A chain's drive sprocket hangs between two arms that a screw swings to tighten the chain. This is the rear arm; 100 a year, outdoors.

Origin: the pivot's axis on the arm's inner face. Positions are X, Y.

- (0, 0): a 30 mm pivot pin, pushed in 19 mm from outside, must be locked in the arm. It carries 20 kN, and 28 kN in overload, on one side only.
- (107, 31): a needle bearing, 47 mm outside and 18 mm wide, goes in from inside. A thrust washer, 45 x 65 mm, lies round it on the inner face. A 36 mm shaft sleeve passes on outward.
- (-12.5, 70.9): the screw's nut swivels here on a 20 mm journal, 19 mm long, with 13 kN.
- (72, -24): a 24 mm spacer bar with an M10 thread joins the arms.

A frame wall stands 21 mm from the inner face.

The wall allows 21 mm, and I use 20 for the arm, which leaves 1 mm to swing in. It also means that no screw head may stand out, so the M10 for the spacer is countersunk.

The pivot pin decides the steel. Averaged over 30 x 19 mm, 28 kN is only 49 MPa, but a pin loaded on one side bears hardest at the hole's edge. I estimate 315 MPa there, against 345 for S355 at this thickness. S235 would yield. This is the arm's weak spot and is to be tested.

The outline wraps four round bosses of 25, 15, 33 and 18 mm radius. A 34 mm window saves weight and leaves about 20 mm of metal to the pivot and to the bearing.

The bearing's seat is 18 mm deep and ends at a 2 mm lip with a 42 mm hole for the sleeve. An M6 set screw from the edge locks the pin.

The arm is laser cut, then bored and reamed in one set-up, so that the axes stay parallel.

The model, in build123d:

```python
"""Rear arm."""

import math
from build123d import *

CLEAR = {5: 5.5, 6: 6.6, 8: 9, 10: 11, 20: 22}  # ISO 273 clearance holes
SUNK_HEAD = 2.24  # ISO 10642 head, in diameters
BEARINGS = {"4204": (20, 47, 18), "6001": (12, 28, 8), "6204": (20, 47, 14), "6305": (25, 62, 17), "NA4906": (30, 47, 18), "30204": (20, 47, 15.25),
            "32004": (20, 42, 15), "32006": (30, 55, 17), "32008": (40, 68, 19)}  # bore, outside, width
EDGE = 0.5  # lead-in on turned edges
DRIVE_AT, TIE_AT, LEVER, SLACK = (107, 31), (72, -24), 72, 20
TRUNNION_AT = (-LEVER * math.sin(math.radians(SLACK / 2)), LEVER * math.cos(math.radians(SLACK / 2)))
ARM_T = 20
ARM_LIP = (42, 2)
ARM_BOSSES = (25, 15, 33, 18)
ARM_WINDOW = (47, 23, 34)
PIN_HOLE = 20
PIVOT_SEAT = 30
PIN_SCREW_ANGLE = 190  # of the set screw that locks the pin in an arm
Z = Vector(0, 0, 1)
HANGING = (Align.CENTER, Align.CENTER, Align.MAX)


def polar(radius, angle):
    return radius * math.cos(math.radians(angle)), radius * math.sin(math.radians(angle))


def belted(circles):
    """The outline that wraps circles (x, y, r), given counter-clockwise."""
    runs = tangents(circles)
    with BuildSketch() as sketch:
        with BuildLine():
            for (start, end), (following, _) in zip(runs, runs[1:] + runs[:1]):
                Line(start, end)
                TangentArc(end, following, tangent=end - start)
        make_face()
    return sketch.sketch


def tangents(circles):
    """The straight runs from each circle (x, y, r) to the next, counter-clockwise; a negative r is passed on its other side."""
    runs = []
    for (x0, y0, r0), (x1, y1, r1) in zip(circles, circles[1:] + circles[:1]):
        out = Vector(polar(1, math.degrees(math.atan2(y1 - y0, x1 - x0) - math.acos((r0 - r1) / math.hypot(x1 - x0, y1 - y0)))))
        runs.append((Vector(x0, y0) + out * r0, Vector(x1, y1) + out * r1))
    return runs


def bored(d, depth):
    Cylinder(d / 2, depth, align=HANGING, mode=Mode.SUBTRACT)


def seat(d, depth):
    """A bore with a lead-in."""
    bored(d, depth)
    Cone(d / 2, d / 2 + EDGE, EDGE, align=HANGING, mode=Mode.SUBTRACT)


def countersunk(d, depth):
    bored(CLEAR[d], depth)
    Cone(0, SUNK_HEAD * d / 2, SUNK_HEAD * d / 2, align=HANGING, mode=Mode.SUBTRACT)


def mouth(point, way):
    """The place of a hole whose face looks that way."""
    return Plane(origin=point, z_dir=way).location


def arm_outline():
    with BuildSketch() as sketch:
        add(belted([(*centre, r) for centre, r in zip([(0, 0), TIE_AT, DRIVE_AT, TRUNNION_AT], ARM_BOSSES)]))
        with Locations(ARM_WINDOW[:2]):
            Circle(ARM_WINDOW[2] / 2, mode=Mode.SUBTRACT)
    return sketch.sketch


PIN_SCREW_WAY = Vector(polar(1, PIN_SCREW_ANGLE))


def make_front_arm():
    """A bell crank; its inner face is at z = 0."""
    with BuildPart() as part:
        extrude(arm_outline(), ARM_T, dir=Z)
        with Locations((0, 0, ARM_T)):
            seat(PIVOT_SEAT, ARM_T)
        with Locations(mouth((*TRUNNION_AT, 0), -Z)):
            seat(PIN_HOLE, ARM_T)
        with Locations(mouth((*DRIVE_AT, 0), -Z)):
            seat(BEARINGS["NA4906"][1], ARM_T - ARM_LIP[1])
            bored(ARM_LIP[0], ARM_T)
        with Locations(mouth(PIN_SCREW_WAY * (ARM_BOSSES[0] + 1) + Z * ARM_T / 2, PIN_SCREW_WAY)):
            bored(6, ARM_BOSSES[0])
        with Locations((*TIE_AT, ARM_T)):
            countersunk(10, ARM_T)
    return part.part


front = make_front_arm()
with BuildPart() as part:
    mirror(front, Plane.XY)

result = part.part
```
